- One of the points from which a 500 kg magnet with 5,000 kg of plate hangs on a three-leg sling.
- Datum: the steel deck, directly under the shackle bolt. The bolt is 25 mm thick, lies level 270 mm up, and runs parallel to the housing wall.
- The wall's face is 46 mm inward of the datum and 210 mm high, with a small weld along its foot. The flat deck ends 56 mm outward.
- The shackle's jaw is 35.6 mm wide. Its bow swings from level inward to level outward, with its inner crown 95 mm from the bolt.
- Pull: 24 kN, inward and 49° above level.
- Splashes, knocks, daily lifts.
- 60 a year.

The pull has an inward part of 15.7 kN, 270 mm above the deck, so bending at the foot decides the section. A plate 92 mm wide fills the room from the wall outwards and leaves 10 mm of deck for a weld. At 32 mm thick, and with 80 mm left at the foot beside its cut heel, it sees 15.7 kN × 270 mm / 34,100 mm³ = 124 MPa, plus 7 MPa from the upward part, without help from the wall. S355 of this thickness yields at 345 MPa, so the factor is 2.6.

The thickness also leaves 3.6 mm of play in the jaw; 35 mm plate could jam there when rolled oversize.

The lug is flame-cut, and its eye is bored to 27 mm with 1 mm chamfers. The round top of 46 mm radius stays well inside the bow's crown. The foot is bevelled 14 mm from both sides, down to a 4 mm land, so that it can be welded right through. Its inner heel is cut off by 12 mm to clear the wall's own weld.

The model, in FreeCAD:

```python
"""Lug, drawn lying flat: x points outward from the wall, y up from the deck. The brief's datum is at x = 0, y = 0, in the middle of the thickness (z = 16)."""

import FreeCAD as App
import Part
from FreeCAD import Vector

LUG_W, LUG_PIN_H, LUG_HOLE, LUG_LEAD_IN = 92, 270, 27, 1
LUG_T = 32  # as rolled, plate of 35 can jam in the shackle's jaw of 36
LUG_BEVEL = 14
LUG_SNIPE = 12


def lug_outline():
    r = LUG_W / 2
    foot = Part.makePolygon([
        Vector(-r, LUG_PIN_H, 0),
        Vector(-r, LUG_SNIPE, 0),
        Vector(-r + LUG_SNIPE, 0, 0),
        Vector(r, 0, 0),
        Vector(r, LUG_PIN_H, 0),
    ])
    head = Part.Arc(Vector(r, LUG_PIN_H, 0), Vector(0, LUG_PIN_H + r, 0), Vector(-r, LUG_PIN_H, 0)).toShape()
    return Part.Face(Part.Wire(foot.Edges + [head]))


plate = lug_outline().extrude(Vector(0, 0, LUG_T))
plate = plate.cut(Part.makeCylinder(LUG_HOLE / 2, LUG_T, Vector(0, LUG_PIN_H, 0)))
hole_edges = [e for e in plate.Edges if isinstance(e.Curve, Part.Circle) and abs(e.Curve.Radius - LUG_HOLE / 2) < 1e-6]
plate = plate.makeChamfer(LUG_LEAD_IN, hole_edges)

# a bevel of 45 degrees on each side of the foot
for z in (0, LUG_T):
    bevel = Part.makePolygon([
        Vector(-LUG_W, LUG_BEVEL, z),
        Vector(-LUG_W, 0, z + LUG_BEVEL),
        Vector(-LUG_W, -LUG_BEVEL, z),
        Vector(-LUG_W, 0, z - LUG_BEVEL),
        Vector(-LUG_W, LUG_BEVEL, z),
    ])
    plate = plate.cut(Part.Face(bevel).extrude(Vector(2 * LUG_W, 0, 0)))

result = plate
Part.show(result)
```
